- The closed end wall of a drone's hanging cargo box. It ties floor, sides and roof together; every gram counts.
- Datum: middle of the floor's underside at the rear edge; x across, y into the box, z up.
- Room: 300.4 mm between the side walls, from z 0.8 to z 159.8. Above z 147 the roof's flanges lie inside the side walls and leave 298 mm.
- Ø3 rivets through the neighbours, all at y 8: floor and roof at x ±60 and ±120, sides at z 40 and 120.
- Two 0.5 mm plastic panels, 136 × 134 mm with cut corners, are bonded to the inner face, centred at x ±73, z 80.3.
- On a hard landing half the parcel's load, 200 N, hangs on this wall from the floor.
- Rain that gets in must drain. Hands touch the edges.
- 40 a year.

A flat wall with rivets on four sides asks for a shallow tray: laser-cut 0.8 mm 5052, which bends without cracking, with four 14 mm flanges that point into the box. They stiffen the rim and give the rivets their seat.

The landing load of 200 N divides over four floor rivets, 50 N each.

Two windows of 128 × 130 mm, with corners cut by 14 mm, take out metal where the plastic panels can close the wall. Sheet and panels together come out about 50 g lighter than a full sheet. An 18 mm post stays between the windows, and borders of 13 to 15 mm round them. The panels overlap the windows by 4 mm at the sides and 2 mm above and below for the adhesive.

The flanges stop short of each other at the corners. That lets them bend freely, and leaves gaps through which water drains. At the top the gaps also clear the roof's flanges, by over 1 mm. Cut edges are broken by 0.2 mm for the hands, then painted, with the bonded lands left bare.

CAD program (CadQuery, mm):

```python
"""Box back.

Drawn lying on its outer face: the origin is the middle of that face, 80.3 above the brief's datum; x across, y up, z into the box.
"""

import cadquery as cq

RIVET_HOLE = 3.1
EDGE_BREAK = 0.2  # on the cut edges, which hands meet
BOX_W = 302
BOX_H = 161
BOX_T = 0.8
ROOF_T = 1.2
BOX_LIP = 14
WINDOW_CHAMFER = 14
BACK_RIVETS = (40, 120)
FLOOR_RIVETS = (-120, -60, 60, 120)
DOOR_WINDOW, DOOR_WINDOW_AT = (128, 130), (73, 83)

SIDES = (-1, 1)


def channel(plane, half, high, t, reach):
    """A bent U, drawn on its outside: inner radius t; it reaches equally far both ways."""
    return (
        cq.Workplane(plane)
        .moveTo(-half, high)
        .vLineTo(2 * t)
        .tangentArcPoint((2 * t, -2 * t))
        .hLineTo(half - 2 * t)
        .tangentArcPoint((2 * t, 2 * t))
        .vLineTo(high)
        .hLine(-t)
        .vLineTo(2 * t)
        .tangentArcPoint((-t, -t))
        .hLineTo(2 * t - half)
        .tangentArcPoint((-t, t))
        .vLineTo(high)
        .close()
        .extrude(reach, both=True)
    )


INSIDE_X = BOX_W / 2 - BOX_T
SEAM_AT = BOX_LIP / 2 + 1  # a rivet row's distance from the wall's outer face
BACK_Z = (BOX_T + BOX_H - ROOF_T) / 2  # midway between floor and roof


def back_sheet():
    half = BACK_Z - BOX_T
    back = channel("XZ", INSIDE_X, BOX_LIP, BOX_T, half - BOX_LIP).union(
        channel("YZ", half, BOX_LIP, BOX_T, INSIDE_X - 3)
    )
    # windows with cut corners
    windows = (
        cq.Workplane("XY")
        .pushPoints([(side * DOOR_WINDOW_AT[0], 0) for side in SIDES])
        .rect(*DOOR_WINDOW)
        .extrude(BOX_T)
        .edges("|Z")
        .chamfer(WINDOW_CHAMFER)
    )
    side_rivets = (
        cq.Workplane("YZ")
        .pushPoints([(z - BACK_Z, SEAM_AT) for z in BACK_RIVETS])
        .circle(RIVET_HOLE / 2)
        .extrude(BOX_W, both=True)
    )
    floor_rivets = (
        cq.Workplane("XZ")
        .pushPoints([(x, SEAM_AT) for x in FLOOR_RIVETS])
        .circle(RIVET_HOLE / 2)
        .extrude(BOX_H, both=True)
    )
    return back.cut(windows).cut(side_rivets).cut(floor_rivets)


def is_across(edge):
    """Whether an edge runs straight through the sheet's thickness."""
    return edge.geomType() == "LINE" and abs(edge.Length() - BOX_T) < 1e-4


result = (
    back_sheet()
    .faces("%PLANE")
    .filter(lambda f: sum(is_across(e) for e in f.Edges()) > 1)
    .edges()
    .filter(lambda e: not is_across(e))
    .chamfer(EDGE_BREAK)
)
```
